Four straps, 38 mm wide, hold a patient's belly in a walking exoskeleton. Each runs from the belly pad through a loop on the frame and back onto itself, where its free end must grip the strap's own pile face at any length. The two right-hand straps must also peel off the pad, which is 190 mm wide and faced with pile, so that it opens for the patient. A strap pulls on the pad with up to 600 N, half of it through the free end. One size of fastener should serve both places, used singly at the free end and in pairs, end to end, on the pad. That makes eight a frame and 800 a year. It is opened by hand for every patient and lies close to clothing.

Hook-and-loop grips at any length and peels open, so this is a patch of heavy-duty hook tape with mushroom heads, cut from sheet and sewn on.

It is as wide as the strap, 38 mm, and 80 mm long. At the free end one patch holds 300 N on 3,030 mm², which is 0.1 N/mm² in shear. On the pad two patches share 600 N, so the stress is the same there. Two in line take 160 mm of the pad's 190 mm.

That stress is too high for common woven tape, which holds about 0.1 N/mm² when new and can lose half of it with use. A worn patch may then slip at 150 N instead of 300 N, and the pad has no room for patches twice as long. Hook and pile are therefore a heavy-duty pair, mushroom tape on its matching pile, bought to hold at least 0.15 N/mm² when worn, which is 450 N a patch. It peels harder than common tape, but still by hand. The pile is part of the strap and the pad, so their designers are asked for the matching one on both.

Under its heads the tape is 1 mm thick, so it bends with the strap. Its corners have a 3 mm radius, because a square corner lifts first and scratches. How the grip falls with repeated opening is to be tested. Straps and pad are renewed before it falls below 0.15 N/mm².

CAD program (CadQuery, mm):

```python
"""Hook tape."""

import cadquery as cq

STRAP_WIDE = 38
HOOK_TAPE = (80, 1)  # length, and thickness under the mushroom heads, which sink into the pile

length, thick = HOOK_TAPE

result = (
    cq.Workplane("XY")
    .box(length, STRAP_WIDE, thick, centered=(False, True, False))
    .edges("|Z")
    .fillet(3)
)
```
